Two thin-walled sensing pins, 4 mm across, stand 10 mm down from the lower face of a gas flowmeter's tip, 4.5 mm to either side of its axis, and need a guard against knocks when the probe is lowered through a pipe boss or set down on its end with its full 1.8 kg (18 N). The guard seats on two flats of the 316L tip, which lie 9 mm from the axis, 72° to either side of the unheated pin's direction, and reach 8 mm up from the lower face. Gas at -40 to 100 °C flows square to the line of the pins and must reach the heated one freely, nothing may rust, and the guarded tip must pass a 23.4 mm hole; 3,000 are needed a year.

One piece of 2 mm 316L sheet, laser-cut and folded, makes a foot and two legs without a joint between them. The inside bend radius is 2 mm, one thickness, so the sheet doesn't crack.

The foot's inner face stands 14 mm beyond the pins' ends, so the floor or a boss's edge meets the foot first. The legs rise on one side of the axis only. Two lobes therefore carry the foot out to the other side, toward the heated pin.

Each leg is 5.5 mm wide. Seen along the flow, its edge stays 2.7 mm clear of the heated pin. The legs shade most of the other pin, which only reads the gas temperature. The legs' outer faces lie 11 mm from the axis, so the corners measure 2 × √(11² + 2.75²) = 22.7 mm across and pass the 23.4 mm hole.

Two 1.5 mm holes in each leg take plug welds to the flats, made from outside.

The part in build123d (millimetres):

```python
"""Guard. The origin is on the tip's axis at the foot's outer face; z runs up to the tip, whose lower face is at z = 26, and the unheated pin lies toward +X."""

from math import hypot
from build123d import *

GUARD_T, GUARD_W, GUARD_H, GUARD_BEND, GUARD_SEAT = 2, 5.5, 34, 2, 9
LEG_ANGLE, LOBE_ANGLE, LOBE_L, GUARD_FILLET = 72, 142, 5.2, 0.8
SPOT_D, SPOT_ZS = 1.5, (28, 31)  # holes for the plug welds in each leg


def guard_outline(leg):
    """The guard's foot, with its two legs lying flat out to the given radius."""
    with BuildSketch() as outline:
        Circle(GUARD_W / 2)
        for side in (1, -1):
            with PolarLocations(leg / 2, 1, side * LEG_ANGLE):
                Rectangle(leg, GUARD_W)
            with PolarLocations(LOBE_L, 1, side * LOBE_ANGLE):
                Rectangle(LOBE_L, GUARD_W, align=(Align.MAX, Align.CENTER))
                Circle(GUARD_W / 2)
        fillet([v for v in outline.vertices() if v.X < 0 and hypot(v.X, v.Y) < GUARD_W], GUARD_FILLET)
    return outline.sketch


flat = GUARD_SEAT - GUARD_BEND
with BuildPart() as guard:
    extrude(guard_outline(flat), GUARD_T, dir=(0, 0, 1))
    for side in (1, -1):
        with BuildSketch(Plane.XZ.rotated((0, 0, side * LEG_ANGLE))):
            with Locations((flat, GUARD_BEND + GUARD_T)):
                Circle(GUARD_BEND + GUARD_T)
                Circle(GUARD_BEND, mode=Mode.SUBTRACT)
                Rectangle(GUARD_H, GUARD_H, align=(Align.MIN, Align.MAX), mode=Mode.INTERSECT)
            with Locations((GUARD_SEAT, GUARD_H)):
                Rectangle(GUARD_T, GUARD_H - GUARD_BEND - GUARD_T, align=(Align.MIN, Align.MAX))
        extrude(amount=GUARD_W / 2, both=True)
        with Locations([Rot(0, 0, side * LEG_ANGLE) * Pos(GUARD_SEAT, 0, z) * Rot(0, 90, 0) for z in SPOT_ZS]):
            Hole(SPOT_D / 2, GUARD_T)

result = guard.part
```
